- Passes the drive from a pinion to the output gear in a small geared motor.
- Datum: its own axis, on a fixed steel pin 2 mm across; z = 0 at the housing's seam.
- Output gear: acetal, 21 teeth, module 0.8, 18.8 mm away, teeth from z = -4.3 to 1.4.
- Pinion: acetal, 10 teeth with a profile shift of +0.4, 14.72 mm away on almost the opposite side, teeth from z = -4.3 to 1.7.
- The pin stands in two posts. The rear one, 4 mm across, ends at z = -2.4; the front one, 4.5 mm across, at z = 1.6.
- The housing's wall lies at z = -4.7, and another wheel passes over at z = 1.7.
- Load at stall: 48 N at each mesh. About 130 rpm, both directions, greased.
- Yearly need: 100,000.

An idler's teeth bend one way at one mesh and the other way at the next. The two 48 N forces also add up on the pin, to about 95 N. Glass-filled nylon is stiff and strong enough for both, and it is moulded.

The centre distances give 26 teeth. They are 5.7 mm wide, the full face of the output gear, and see about 30 MPa at the root.

The rear post reaches into the gear's space, so that face has a recess 14 mm across and 2 mm deep. The pin then spans only 4 mm between its posts: 95 x 4 / 8 = 48 N·mm, or 61 MPa in the steel. The bore is 2.2 mm wide and 3.7 mm long, loaded with 95 / (2 x 3.7) = 13 MPa. The rim outside the recess is still 2.4 mm thick under the teeth.

The gate feeds the web, so no scar lies on a tooth.

The part in build123d (millimetres):

```python
"""Idler. Here z = 0 is the recessed face, which lies at z = -4.3 from the housing's seam."""

import math
from build123d import *

DRAFT = 0.6
LEAD_IN = 0.3
BACKLASH, ROOT_ROUND = 0.16, 0.45  # of the module
Z = Vector(0, 0, 1)
LEAN = math.tan(math.radians(DRAFT))


def polar(r, angle):
    return Vector(r * math.cos(math.radians(angle)), r * math.sin(math.radians(angle)), 0)


def turned(points):
    """A solid of revolution about z through (r, z) points."""
    with BuildPart() as part:
        with BuildSketch(Plane.XZ):
            with BuildLine():
                Polyline(*points, close=True)
            make_face()
        revolve(axis=Axis.Z)
    return part.part


def peg(d, z0, z1):
    """A round post or core pin, d across at z1 and wider by the draft at z0."""
    return turned([(0, z0), (d / 2 + abs(z1 - z0) * LEAN, z0), (d / 2, z1), (0, z1)])


def half_tooth(module, teeth, shift, r):
    """Half the angle of an involute tooth at radius r, in degrees; 20 degree pressure angle."""
    alpha = math.radians(20)
    base = module * teeth / 2 * math.cos(alpha)
    roll = math.acos(min(base / r, 1))
    thickness = math.pi / 2 + 2 * shift * math.tan(alpha) - BACKLASH / 2
    return math.degrees(thickness / teeth + math.tan(alpha) - alpha - math.tan(roll) + roll)


def tooth_radii(module, teeth, shift):
    """Root, start of the involute, and tip."""
    pitch = module * teeth / 2
    root = pitch + (shift - 1.25) * module
    return root, max(root, pitch * math.cos(math.radians(20))), pitch + (shift + 0.9) * module


def gear_face(module, teeth, shift):
    """A tooth points along x; the root of each gap is one full round."""
    root, foot, tip = tooth_radii(module, teeth, shift)
    foot = max(foot, root + ROOT_ROUND * module)
    flank = [(r, half_tooth(module, teeth, shift, r)) for r in (foot, foot + 0.4 * (tip - foot), tip)]
    edges, step, low = [], 360 / teeth, flank[0][1]
    for a in (k * step for k in range(teeth)):
        edges += [Edge.make_three_point_arc(*(polar(r, a + way * t) for r, t in flank)) for way in (-1, 1)]
        edges.append(Edge.make_line(polar(tip, a - flank[-1][1]), polar(tip, a + flank[-1][1])))
        edges.append(Edge.make_three_point_arc(polar(foot, a + low), polar(root, a + step / 2), polar(foot, a + step - low)))
    return Face(Wire.combine(edges)[0])


def toothed(module, teeth, shift, z0, z1):
    return Solid.extrude(Pos(0, 0, z0) * gear_face(module, teeth, shift), Z * (z1 - z0))


TRAIN_MODULE = 0.8
WIDE_FACE = 5.7
IDLER_TEETH = 26
GEAR_BORE = 2.2
IDLER_RECESS = (14, 2)


def gear_bore(z0, z1):
    r = GEAR_BORE / 2
    return turned([(0, z0), (r + LEAD_IN, z0), (r, z0 + LEAD_IN), (r, z1), (0, z1)])


recess, depth = IDLER_RECESS
with BuildPart() as part:
    add(toothed(TRAIN_MODULE, IDLER_TEETH, 0, 0, WIDE_FACE))
    add([peg(recess, 0, depth), gear_bore(depth, WIDE_FACE)], mode=Mode.SUBTRACT)

result = part.part
```
